- Datum: the floor of a ball nut's end mouth, z = 0 outwards; angles about the nut's axis.
- Mouth: 47 mm across. A retaining ring of 43 mm bore begins at z 6.5 mm.
- Shaft: 31 mm, turning at up to 2,700 rpm as it screws through with a 20 mm right-hand lead. Two grooves for 3.969 mm balls on a 32 mm circle stand at 45° and 225° at z = 0. Midway between them run flutes of 3 mm radius, 0.25 mm deep.
- Two screw heads on the floor, 6 mm across and 3 mm high, at radius 20 mm, 22.3° and 202.3°.
- At one end of the nut, grease enters from a 2.5 mm duct at −22.5°, z 3 mm.
- Job: keep fine chips out and grease in, without noticeable drag. Coolant mist; 5 to 50 °C.
- 4,000 a year; the same piece at both ends.

A lip that rubs would drag at 2,700 rpm, so this one leaves a gap for grease to fill: 0.15 mm over the lands and about 0.3 mm at the groove's root. The hole therefore has to copy the shaft's section, with ribs that reach into both grooves and both flutes. Moulding in PA6 gives that shape directly. The ribs stay under half a turn, so the two mould halves can part along their crests.

The piece is a cup, 6.35 mm high, with a 2 mm end plate and a rim of about the same thickness. The hollow is 4.35 mm deep, more than the height of the screw heads. Two notches in the rim fit over those heads and hold the ribs in phase with the grooves. Two more let the grease in, whichever of its two positions, half a turn apart, the piece takes.

The rim is 46.7 mm across, with 2° of draft. A flat at 22.7 mm keeps the gate's stub clear of the mouth. Moisture makes PA6 swell, so the fit needs a test in coolant mist.

The model, in CadQuery:

```python
"""Wiper. A gap wiper: a cup, seated at z = 0, whose ribs follow the shaft's tracks and flutes."""

from math import acos, cos, degrees, pi, radians, sin, tan
import cadquery as cq

LEAD, STARTS, PITCH_R, BALL_D = 20, 2, 16, 3.969
SHAFT_D = 31
FLUTE_R, FLUTE_DEPTH = 3, 0.25  # shallow flute along the middle of each land
NUT_D = 50
NUT_L = 84
MOUTH_DEPTH = 9.5
END_Z = NUT_L / 2
MOUTH_Z = END_Z - MOUTH_DEPTH
PORT_ANGLE = 22.5
RETURN_R = 21.1
LIFT_ANGLE = degrees(acos(PITCH_R / RETURN_R))
FLOOR_FILLET = 0.5
RIB_FLANK = 20
SCREW_ANGLE = 63
RING_L = 3
WIPER_D, WIPER_T, WIPER_PLAY, END_PLAY, DRAFT = 46.7, 2, 0.15, 0.15, 2
KEY_W, NOTCH_W, LIP_ANGLE = 6, 4, 126
GATE_FLAT = 22.7  # from the axis to a flat on the wiper's rim, which keeps the gate's stub clear of the mouth
WIPER_H = MOUTH_DEPTH - RING_L - END_PLAY
LIP_Z = WIPER_H - WIPER_T / 2 - LEAD * LIP_ANGLE / 720
LIP_TURN = 360 * (MOUTH_Z + LIP_Z) / LEAD  # in phase with the tracks
TRACK_START = cq.Plane(origin=(PITCH_R, 0, 0), xDir=(1, 0, 0), normal=(0, 2 * pi * PITCH_R, LEAD))


def along_track(section, angle):
    """A section (x outward, origin at the ball's centre) swept along the groove."""
    helix = cq.Wire.makeHelix(LEAD, LEAD * angle / 360, PITCH_R)
    return section.sweep(helix, isFrenet=True)


def flute(play=0):
    """The section of the flute in a land, less the play."""
    x = SHAFT_D / 2 - FLUTE_DEPTH + FLUTE_R - PITCH_R
    return cq.Workplane(TRACK_START).moveTo(x, 0).circle(FLUTE_R - play)


def rib(play, angle):
    """A helical rib that fills the shaft's groove but for the play."""
    radius = BALL_D / 2 - play
    dx, dy = radius * cos(radians(RIB_FLANK)), radius * sin(radians(RIB_FLANK))
    section = (
        cq.Workplane(TRACK_START)
        .moveTo(-dy, dx)
        .threePointArc((-radius, 0), (-dy, -dx))
        .lineTo(dx - dy, -dx - dy)
        .lineTo(dx - dy, dx + dy)
        .close()
    )
    return along_track(section, angle)


slope = tan(radians(DRAFT))
floor_z = WIPER_H - WIPER_T
bore_r = SHAFT_D / 2 + WIPER_PLAY
cavity_r = WIPER_D / 2 - WIPER_T

wiper = (
    cq.Workplane("XZ")
    .polyline(
        [
            (bore_r, floor_z),
            (cavity_r - floor_z * slope, floor_z),
            (cavity_r, 0),
            (WIPER_D / 2 - WIPER_H * slope, 0),
            (WIPER_D / 2, WIPER_H),
            (bore_r, WIPER_H),
        ]
    )
    .close()
    .revolve(360, (0, 0, 0), (0, 1, 0))
    .edges("%CIRCLE")
    .edges(cq.selectors.RadiusNthSelector(1))
    .fillet(FLOOR_FILLET)
)

# The lips are as thick as the cup's floor
floor = cq.Workplane("XY", origin=(0, 0, floor_z)).circle(NUT_D / 2).extrude(WIPER_T)
lips = [
    (rib(WIPER_PLAY, LIP_ANGLE), LIP_TURN),
    (along_track(flute(WIPER_PLAY), LIP_ANGLE), LIP_TURN + 180 / STARTS),
]
for k in range(STARTS):
    for lip, turn in lips:
        placed = lip.rotate((0, 0, 0), (0, 0, 1), turn + 360 * k / STARTS).translate((0, 0, LIP_Z))
        wiper = wiper.union(placed.intersect(floor))

gate = cq.Plane(origin=(GATE_FLAT, 0, WIPER_H), xDir=(0, 1, 0), normal=(1, 0, -slope))
wiper = wiper.cut(cq.Workplane(gate).rect(NUT_D, NUT_D).extrude(NUT_D))

# Two notches key on the heads of the deflector screws, and two let the grease in
for width, angle in [(KEY_W, SCREW_ANGLE - LIFT_ANGLE), (NOTCH_W, -PORT_ANGLE)]:
    notch = cq.Workplane("XY").rect(NUT_D, width).extrude(floor_z, taper=DRAFT)
    wiper = wiper.cut(notch.rotate((0, 0, 0), (0, 0, 1), angle))

result = wiper
```
